A palm-sized toy drone is caught out of the air by hand. This part covers its four rotors from above and must let their air through.

Datum: centre axis and the plane where it meets the lower cage, z up, millimetres.
- Lower rim: outside radius 57.5, wall 1.
- On the 45° diagonals, at radius 53.6: seats Ø2.7, 0.8 deep, with Ø1.6 holes from below; screw heads bear at z -2.5.
- On the x and y axes: upright tongues 3.3 wide, top at z 0, inner face at radius 55.8 there and 55.5 lower down.
- The lower rim has eight windows, 35.5 wide and open at the top, between posts on the axes and diagonals. They continue into this part.
- Rotors: Ø36 at radius 30.5 on the diagonals; hub tops at z 0.7.
- Load: 10 N down on the centre; it must spring back.
- Room: radius 65, z 25.
- Yearly need: 200,000, at low cost.

The hand's 10 N decides the shape. A shallow dome 19.3 mm high carries it as a shell, and I thicken its inside from 1.0 mm at the rim to 1.5 mm at the crown. I estimate that it gives way at 12.6 N, a thin margin to be tested. The hubs lie about 14 mm below the dome, out of reach of the dent.

ABS is stiff enough at this thickness, and injection moulding suits the number. The web has 1.3 mm bars for air and 3 mm spokes that also feed plastic from the centre plate to the rim, about 65 mm away. The gate sits on a small pad under the plate, so the outside stays clean. All openings pull straight, and the rim windows are open at the bottom edge, so no slides are needed.

Spigots of 2.5 mm drop into the seats, and 1.4 mm tapping screws come up through them into 3.4 mm bosses. Twin ribs straddle each tongue.

The part in CadQuery (millimetres):

```python
"""Upper cage."""

import math
import cadquery as cq

DRAFT = 0.6
SLOPE = math.tan(math.radians(DRAFT))
PLAY = 0.1
CAGE_R = 57.5
TOP_Z = 49.3
SPLIT_Z = 30  # the two cages meet here
CORNER_R, CORNER_AT = 9, (48.4, 32.2)  # the dome runs into the rim with this radius, about this (radius, z)
SKIN = 1.0
CROWN_T = 1.5  # the dome thickens on its inside from the rim to the crown, so that a hand does not press it in
PLATE_R = 10.8
SPOKE_W = 3
BAR_W = 1.3
STAR_TIP, STAR_ROOT, STAR_NODE = (20.5, 0), (12, 45), (14, 22.5)
SPOKE_NODE, INNER_NODE, DIAGONAL_NODE = (39.2, 0), (28, 22.5), (38, 45)
OUTER_NODE, BOSS_NODE, SHIELD_NODE = (39.3, 22.5), (54.5, 45), (58, 0)
WEB_FILLET = 0.75
SHIELD_W, SHIELD_R = 8, 55
GATE_PAD_D, GATE_PAD_H, DRILL_POINT = 4.5, 1, 118  # under the centre plate
TOP_HOOP = (33.9, 35.4)  # z from, to
LOW_HOOP = (25, 26.4)
LOW_HOOP_R = 57.3
RIM_WINDOW_W, RIM_WINDOW_FILLET = 35.5, 2
BOSS_R = 53.6
BOSS_D = 3.4
BOSS_WEB = 1.6
SPIGOT_D, SPIGOT_L = 2.5, 0.8  # locates an upper boss in the lower one
HEAD_SEAT_Z = 27.5
TONGUE_W = 3.3
TWIN_RIB_T, TWIN_RIB_R, TWIN_RIB_Z = 1.0, 54.8, 26.5
SCREW_L = 6
SCREW_PILOT = 1.1


def polar(radius, angle):
    return cq.Vector(radius * math.cos(math.radians(angle)), radius * math.sin(math.radians(angle)))


def around(part, count, start=0):
    """Copies of a part, evenly spaced about z from the start angle."""
    ring = cq.Workplane()
    for i in range(count):
        ring = ring.add(part.rotate((0, 0, 0), (0, 0, 1), start + i * 360 / count))
    return ring


def turned(points):
    """A solid of revolution about z from (radius, z) corners."""
    return cq.Workplane("XZ").polyline(points).close().revolve(360, (0, 0, 0), (0, 1, 0))


def drafted(half, z, widest):
    """The corner at height z of a wall that stands half off its middle at its widest level."""
    return half - SLOPE * abs(z - widest), z


def dome(inset=0, crown_inset=0):
    """All that lies under the dome's skin, or under a skin that lies inset inside it at the rim and crown_inset at the crown."""
    top, corner, knee = TOP_Z - crown_inset, CORNER_R - inset, cq.Vector(*CORNER_AT)
    radius = (knee.x**2 + (top - knee.y) ** 2 - corner**2) / (2 * (top - knee.y - corner))
    centre = cq.Vector(0, top - radius)
    angle = math.degrees(math.atan2(knee.y - centre.y, knee.x))  # where the crown's arc meets the corner's
    return (
        cq.Workplane("XZ")
        .moveTo(0, top)
        .threePointArc(centre + polar(radius, (90 + angle) / 2), centre + polar(radius, angle))
        .threePointArc(knee + polar(corner, angle / 2), knee + polar(corner, 0))
        .lineTo(CAGE_R - inset, SPLIT_Z)
        .lineTo(0, SPLIT_Z)
        .close()
        .revolve(360, (0, 0, 0), (0, 1, 0))
        .rotate((0, 0, 0), (0, 0, 1), 10)
    )


def web_openings():
    """The openings of one quarter of the web, seen from above: drawn small, then grown to round their corners."""
    beyond, more = CAGE_R + 4, 2 * WEB_FILLET
    bars = [(STAR_TIP, STAR_ROOT), (STAR_NODE, (beyond, 22.5)), ((0, 45), (beyond, 45)), (SPOKE_NODE, INNER_NODE),
            (INNER_NODE, DIAGONAL_NODE), (SHIELD_NODE, OUTER_NODE), (OUTER_NODE, BOSS_NODE)]
    eighth = cq.Workplane().box(beyond, SPOKE_W + more, 4, centered=(False, True, True))
    eighth = eighth.union(
        cq.Workplane(origin=(SHIELD_R - WEB_FILLET, 0, 0))
        .box(beyond - SHIELD_R, SHIELD_W + more, 4, centered=(False, True, True))
    )
    for start, end in bars:
        a, b = polar(*start), polar(*end)
        eighth = eighth.union(
            cq.Workplane(cq.Plane(origin=a, xDir=b - a, normal=(0, 0, 1)))
            .box((b - a).Length, BAR_W + more, 4, centered=(False, True, True))
        )
    boss = polar(BOSS_R, 45)
    small = (
        cq.Workplane()
        .circle(CAGE_R + 1)
        .extrude(-1)
        .intersect(cq.Workplane().box(beyond, beyond, 4, centered=(False, False, True)))
        .cut(cq.Workplane().circle(PLATE_R + WEB_FILLET).extrude(2, both=True))
        .cut(eighth)
        .cut(eighth.mirror("XZ").rotate((0, 0, 0), (0, 0, 1), 90))
        .cut(cq.Workplane().center(boss.x, boss.y).circle(BOSS_D / 2 + 0.15 + WEB_FILLET).extrude(2, both=True))
    )
    return (
        small.faces(">Z").wires().toPending()
        .offset2D(WEB_FILLET)
        .extrude(TOP_Z - SPLIT_Z, combine=False)
        .translate((0, 0, TOP_HOOP[1]))
    )


def rim_window():
    """One of the eight windows between the hoops; half of it lies in each cage."""
    return (
        cq.Workplane("YZ", origin=(BOSS_R - 4, 0, (LOW_HOOP[1] + TOP_HOOP[0]) / 2))
        .rect(RIM_WINDOW_W, TOP_HOOP[0] - LOW_HOOP[1])
        .extrude(10)
        .edges("|X")
        .fillet(RIM_WINDOW_FILLET)
    )


def rim_boss(diameter, height):
    """A boss with its web to the post, from the split up (or down, if height is negative)."""
    root, more = SPLIT_Z + height, SLOPE * abs(height)
    boss = turned([(0, SPLIT_Z), (diameter / 2, SPLIT_Z), (diameter / 2 + more, root), (0, root)])
    web = (
        cq.Workplane("YZ", origin=(BOSS_R, 0, 0))
        .polyline([(BOSS_WEB / 2, SPLIT_Z), (BOSS_WEB / 2 + more, root),
                   (-BOSS_WEB / 2 - more, root), (-BOSS_WEB / 2, SPLIT_Z)])
        .close()
        .extrude(CAGE_R + 1 - BOSS_R)
    )
    return boss.translate((BOSS_R, 0, 0)).union(web)


def screw_pilot(mouth, end):
    """The pilot hole of a tapping screw that comes from below, with its lead-in."""
    r = SCREW_PILOT / 2
    return turned([(0, mouth), (r + 0.25, mouth), (r, mouth + 0.3), drafted(r, end, mouth + 0.3), (0, end)])


def twin_ribs():
    """Two ribs inside an upper post, which reach down on both sides of the lower post's tongue."""
    length, depth = CAGE_R - TWIN_RIB_R, LOW_HOOP_R - SKIN - PLAY - TWIN_RIB_R
    sides = [side * (TONGUE_W / 2 + 1.5 * PLAY + TWIN_RIB_T / 2) for side in (1, -1)]
    upper = (
        cq.Workplane("XY", origin=(0, 0, SPLIT_Z))
        .pushPoints([(TWIN_RIB_R + length / 2, y) for y in sides])
        .rect(length, TWIN_RIB_T)
        .extrude(10, taper=-DRAFT)
        .intersect(dome(SKIN / 2, CROWN_T / 2))
    )
    lower = (
        cq.Workplane("XY", origin=(0, 0, SPLIT_Z))
        .pushPoints([(TWIN_RIB_R + depth / 2, y) for y in sides])
        .rect(depth, TWIN_RIB_T)
        .extrude(TWIN_RIB_Z - SPLIT_Z, taper=DRAFT)
    )
    return upper.union(lower).faces("<Z").edges().chamfer(0.3)


def gate_pad():
    """The sprue stands on this pad, and leaves a drill's dimple in it."""
    root, face = TOP_Z - CROWN_T, TOP_Z - CROWN_T - GATE_PAD_H
    dimple = GATE_PAD_H * math.tan(math.radians(DRILL_POINT / 2))
    return turned([(0, root), (dimple, face), (GATE_PAD_D / 2, face), (GATE_PAD_D / 2 + GATE_PAD_H, root + 0.1), (0, root + 0.1)])


room = dome(SKIN, CROWN_T).cut(around(rim_boss(BOSS_D, 14), 4, 45))
spigot = turned([(0, SPLIT_Z - SPIGOT_L), drafted(SPIGOT_D / 2, SPLIT_Z - SPIGOT_L, SPLIT_Z), (SPIGOT_D / 2, SPLIT_Z), (0, SPLIT_Z)])
pilot = screw_pilot(SPLIT_Z - SPIGOT_L, HEAD_SEAT_Z + SCREW_L + 0.8)
cage = (
    dome()
    .cut(room)
    .cut(around(web_openings(), 4))
    .cut(around(rim_window(), 8, 22.5))
    .union(around(twin_ribs(), 4))
    .union(gate_pad())
    .union(around(spigot.translate((BOSS_R, 0, 0)), 4, 45))
    .cut(around(pilot.translate((BOSS_R, 0, 0)), 4, 45))
)

result = cage
```
